When a live high-voltage plug is drawn off its bushing, the front edge of its earthed black jacket comes close to live metal. This part covers that edge and has to stand out in colour. All distances run forward from the cable's axis. The jacket's nose is 72 mm across and ends at 103 mm. It starts from a shoulder 76 mm across at 82 mm. The plug's mouth is at 144 mm, and the last 10 mm must stay free for a lip of insulating rubber. That rubber is injected later at up to 180 °C and must bond to the inside of this part. Provide at least 45 mm of insulating surface ahead of the shoulder. Yearly need: 30,000.

A plain sleeve does this job. It is blue insulating EPDM, which bonds to the nose with an agent and to the injected rubber in the same cure.

The 72 mm bore fits the nose and the 76 mm outside runs flush with the shoulder, which leaves an even 2 mm wall. It is 51 mm long, from 82 to 133 mm. The rear 21 mm lie on the nose and the front 30 mm reach past the jacket's edge, so that edge is buried. Eleven millimetres remain for the lip.

With no undercut it moulds on one core. The gate sits on the end that butts against the shoulder, where its mark is hidden.

The model, in CadQuery:

```python
"""Cuff. Insulating sleeve over the jacket's nose. The cable's axis is at x = 0, and forward is -x."""

import cadquery as cq

LIP_END = -133
CUFF_END = -82
CUFF_D = 76
NOSE_D = 72

result = (
    cq.Workplane("YZ")
    .workplane(offset=LIP_END)
    .circle(CUFF_D / 2)
    .circle(NOSE_D / 2)
    .extrude(CUFF_END - LIP_END)
)
```
